The part closes the front of a 55 mm square servo motor and carries its gearbox. Distances run from the gearbox joint, positive toward the motor.
- Gearbox barrel: bore 46 mm from -13 to -9, then 52 mm to 0; four radial M4 x 10 countersunk screws at -5.5, every 90 degrees from the top.
- Carrier: bearing 20 x 32 x 7 from -9.5, sliding, 421 N radial. A 38 mm cage turns ahead of -10.
- Rotor, 6,000 rpm: bearing 12 x 28 x 8 from 6.5, with a spring in the 1.5 mm before it. A 12 x 22 x 5 seal keeps gear grease from the winding.
- A 12 mm pinion passes through at assembly.
- Stator housing: joint at 16, bore 50 mm, 4.8 deep. Four M4 screws from behind end at 10; seen from behind, one is 23.5 mm left of the axis and 15.5 mm above it, and the others follow every 90 degrees.
- Winding: its end turns reach forward to 19.5, in tape 44 mm across that runs on to 16.5. Live wire keeps 3 mm from metal, measured round the tape.
- Motor torque 3.4 Nm peak; IP64.
- 3,000 a year.

Six fits and two joint faces share one axis here, in a shape full of pockets. That suits a die casting in A380 with the fits turned. Each spigot is turned in one chucking with the bearing seat on its own side.

The gearbox spigot is stepped. It centres on 51.97 mm, where the radial screws enter, and its O-ring sits ahead on 45.94 mm. The ring therefore never slides over the barrel's screw holes, and it seals in front of them.

The 32 mm seat is 7.5 mm deep for a 7 mm bearing, so the carrier can float. A web with an 18 mm bore separates it from the seal and lets the pinion through with 3 mm a side.

The tie screws get 6 mm of thread, one and a half diameters in aluminium. Grooves cored round the bearing hub and between the barrel screws thin the walls of both bearing seats for casting. With these alone the eight corners would stay solid and about 10 mm through, and could shrink porous round the tie threads. So each is cored from the motor's side, to these sizes in the raw casting: a lead 3 mm wide and 10 mm deep at the four tie holes, and a pocket 4.4 mm wide and 12 mm deep at their four mirror images. All eight open outside the stator spigot's O-ring. Lumps up to about 8 mm through stay between and below the pins; they may still hold pores, but clear of the threads.

CAD program (build123d, mm):

```python
"""Front shield. z runs from the gearbox joint toward the motor, and y is up.

The X_ stations count from the gearbox's mounting face, 47 mm ahead of that joint.
"""

from collections import namedtuple
from functools import cache
from math import copysign, cos, radians, sin, tan
from build123d import *

Turned = namedtuple("Turned", "outside inside grooves", defaults=((), ()))
DOWN = (Align.CENTER, Align.CENTER, Align.MAX)
QUARTERS = (0, 90, 180, 270)
X_FRONT = 47
X_HOUSING = 63
FRONT_L = X_HOUSING - X_FRONT
SLIP = 0.03  # off a spigot
STOCK = 0.5  # on cast faces that are machined
DRAFT = 0.8
SWING = 100  # outside any turned face
CORD_GROOVE = 1.5
CORD_DEPTH = 0.8
PITCH = {1.6: 0.35, 2: 0.4, 2.5: 0.45, 3: 0.5, 4: 0.7, 5: 0.8}
SEAT_D, SEAL_SEAT, X_STEP = 52, 46, 38
X_CAGE_BEARING = 37.5
CAGE_D = 38
X_BARREL_SCREW = 41.5
SQUARE, STATOR_D, SPIGOT_L, SPIGOT_GROOVE = 55, 50, 3.8, 1.1
HALF = SQUARE / 2
FRONT_CORNER = (19.5, 1.2, 6)
TIE_AT = (-23.5, 15.5)
X_SPIGOT, X_SPIGOT_GROOVE, X_SPIGOT_STEP, X_INPUT_SEAL = 34.5, 35.3, X_STEP + 0.3, 46.5
X_FRONT_BEARING = 53.5
SPRING_GAP = 1.5
FRONT = Turned(
    [(SEAL_SEAT - 2 * SLIP, X_SPIGOT - X_FRONT, 0.3), (SEAL_SEAT - 2 * SLIP, X_SPIGOT_STEP - X_FRONT), (SEAT_D - SLIP, X_SPIGOT_STEP - X_FRONT, 0.4), (SEAT_D - SLIP, 0),
     (SWING, 0), (SWING, FRONT_L), (STATOR_D - SLIP, FRONT_L), (STATOR_D - SLIP, FRONT_L + SPIGOT_L, 0.4)],
    [(CAGE_D + 2, X_SPIGOT - X_FRONT), (CAGE_D + 2, X_CAGE_BEARING - X_FRONT), (32, X_CAGE_BEARING - X_FRONT, 0.4), (32, -2), (18, -2), (18, X_INPUT_SEAL - X_FRONT), (22, X_INPUT_SEAL - X_FRONT),
     (22, X_FRONT_BEARING - SPRING_GAP - X_FRONT, 0.4), (28, X_FRONT_BEARING - SPRING_GAP - X_FRONT), (28, FRONT_L, 0.5), (37, FRONT_L), (37, FRONT_L + SPIGOT_L)],
    [(SEAL_SEAT - 2 * CORD_DEPTH, X_SPIGOT_GROOVE - X_FRONT, CORD_GROOVE), (STATOR_D - 2 * CORD_DEPTH, FRONT_L + SPIGOT_GROOVE, CORD_GROOVE)])


def polar(r, angle):
    return r * cos(radians(angle)), r * sin(radians(angle))


def spun(point, angle):
    """A corner turned about the origin; its radius stays."""
    c, s = polar(1, angle)
    return (point[0] * c - point[1] * s, point[0] * s + point[1] * c, *point[2:])


def level(z):
    return Plane.XY.offset(z)


def outline(corners, plane=Plane.XY):
    """A face through corners (x, y[, radius]), counter-clockwise."""
    with BuildSketch(plane) as sketch:
        Polygon(*[corner[:2] for corner in corners], align=None)
        for x, y, radius in (corner for corner in corners if len(corner) == 3):
            fillet(sketch.vertices().sort_by_distance((x, y, 0))[0], radius)
    return sketch.sketch


def inset(corners, by):
    """The same corners with every side moved inward; no radius falls under 0.4."""
    moved = []
    for before, corner, after in zip(corners[-1:] + corners[:-1], corners, corners[1:] + corners[:1]):
        coming, going = (Vector(corner[:2]) - Vector(before[:2])).normalized(), (Vector(after[:2]) - Vector(corner[:2])).normalized()
        mitre = (coming + going) * (by / (1 + coming.dot(going)))
        moved.append((corner[0] - mitre.Y, corner[1] + mitre.X, *(max(r - copysign(1, coming.cross(going).Z) * by, 0.4) for r in corner[2:])))
    return moved


def drafted(corners, wide, narrow, angle=DRAFT):
    """The two ends of a prism that has its full outline at z = wide and its draft toward z = narrow."""
    return [outline(corners, level(wide)), outline(inset(corners, abs(narrow - wide) * tan(radians(angle))), level(narrow))]


def relieved(relief, outer, inner, quarters=QUARTERS):
    """The motor's square with its corners relieved."""
    return [spun(corner, angle) for angle in quarters for corner in ((HALF, relief, outer), (relief, relief, inner), (relief, HALF, outer))]


def arc_slot(r, width, start, sweep, plane):
    with BuildSketch(plane) as sketch:
        with BuildLine(mode=Mode.PRIVATE):
            middle = CenterArc((0, 0), r, start, sweep)
        SlotArc(middle, width)
    return sketch.sketch


def contours(shape):
    """The outside and the bore of a turned shape as points (diameter, z), with the chamfers cut."""
    bore = list(shape.inside) or [(0, shape.outside[0][1]), (0, shape.outside[-1][1])]
    ring, cut = list(shape.outside) + bore[::-1], []
    for before, corner, after in zip(ring[-1:] + ring[:-1], ring, ring[1:] + ring[:1]):
        here = Vector(corner[0] / 2, corner[1])
        ends = [here + (Vector(d / 2, z) - here).normalized() * corner[2] for d, z, *_ in (before, after)] if corner[2:] else [here]
        cut.append([(2 * end.X, end.Y) for end in ends])
    return sum(cut[:len(shape.outside)], []), sum(cut[len(shape.outside):], [])[::-1]


def half_section(shape):
    """The face that is revolved about z to give a turned shape."""
    outside, bore = contours(shape)
    with BuildSketch(Plane.XZ) as sketch:
        Polygon(*[(d / 2, z) for d, z in outside + bore[::-1]], align=None)
        for root, z, width in shape.grooves:
            lands = [a[0] for side in (outside, bore) for a, b in zip(side, side[1:]) if a[1] < z + width / 2 < b[1]]
            land = min(lands, key=lambda d: abs(d - root))
            with Locations((land / 2, z + width / 2)):
                Rectangle(abs(land - root), width, mode=Mode.SUBTRACT)
    return sketch.sketch


def solid_section(*corners):
    return half_section(Turned(corners))


def tap_hole(d, thread):
    """The drilled depth under so much thread."""
    return thread + 1.6 * PITCH[d]


def radial_plane(r, angle, z):
    return Plane((*polar(r, angle), z), (0, 0, 1), (*polar(1, angle), 0))


TIE_SCREWS = [spun(TIE_AT, angle) for angle in QUARTERS]
THREAD = {"ring": 5.8, "barrel": 7.3, "tie": 7.2, "pad": 7.4, "housing": 6, "encoder": 6, "earth": 6.2, "cover": 7, "rotor": 9, "ledge": 5.1, "board": 5.2}  # lengths


@cache
def front_shield_casting():
    nose, step, floor = (x - X_FRONT - STOCK for x in (X_SPIGOT, X_SPIGOT_STEP, X_CAGE_BEARING))
    tail, web = FRONT_L + SPIGOT_L + STOCK, -2 - STOCK
    with BuildPart() as part:
        loft(drafted(relieved(*FRONT_CORNER), FRONT_L + STOCK, -STOCK, 1.2), ruled=True)
        revolve(solid_section((SEAL_SEAT + 0.7, nose), (SEAL_SEAT + 1.1, step), (SEAT_D + 0.7, step), (SEAT_D + 1.3, 0), (STATOR_D + 1.2, FRONT_L), (STATOR_D + 0.8, tail)), Axis.Z)
        revolve(solid_section((CAGE_D + 1.3, nose), (CAGE_D + 0.9, floor), (31.3, floor), (30.5, web), (16.8, web), (17.2, 0), (20.6, 0), (21.2, 5.5), (26.4, 5.5), (27.4, tail)), Axis.Z, mode=Mode.SUBTRACT)
        # Cored from the motor's side round the bearing hub, and from the gear side between the barrel screws
        revolve(outline([(17.9, 3, 1.2), (21.9, 3, 1.2), (22.7, tail), (13, tail), (13, FRONT_L + STOCK), (17.2, FRONT_L + STOCK)], Plane.XZ), Axis.Z, mode=Mode.SUBTRACT)
        for angle in QUARTERS:
            loft([arc_slot(19.2, width, angle + 16, 58, level(z)) for width, z in ((3.4, nose), (2.4, 0.5))], ruled=True, mode=Mode.SUBTRACT)
        for x, y in TIE_SCREWS:  # the corners are cored from the motor's side: a lead for each tie hole, and a pocket at its mirror image
            with Locations((x, y, FRONT_L + STOCK)):
                Cone(1.2, 1.5, 10, align=DOWN, mode=Mode.SUBTRACT)
            with Locations((-x, y, FRONT_L + STOCK)):
                Cone(1.6, 2.2, 12, align=DOWN, mode=Mode.SUBTRACT)
    return part.part


with BuildPart() as part:
    add(front_shield_casting())
    revolve(half_section(FRONT), Axis.Z, mode=Mode.INTERSECT)
    with Locations(*[(*at, FRONT_L) for at in TIE_SCREWS]):
        Hole(4 / 2, tap_hole(4, THREAD["tie"]))
    with Locations(*[radial_plane(SEAT_D / 2, angle, X_BARREL_SCREW - X_FRONT) for angle in QUARTERS]):
        Hole(4 / 2, tap_hole(4, THREAD["barrel"]))

result = part.part
```
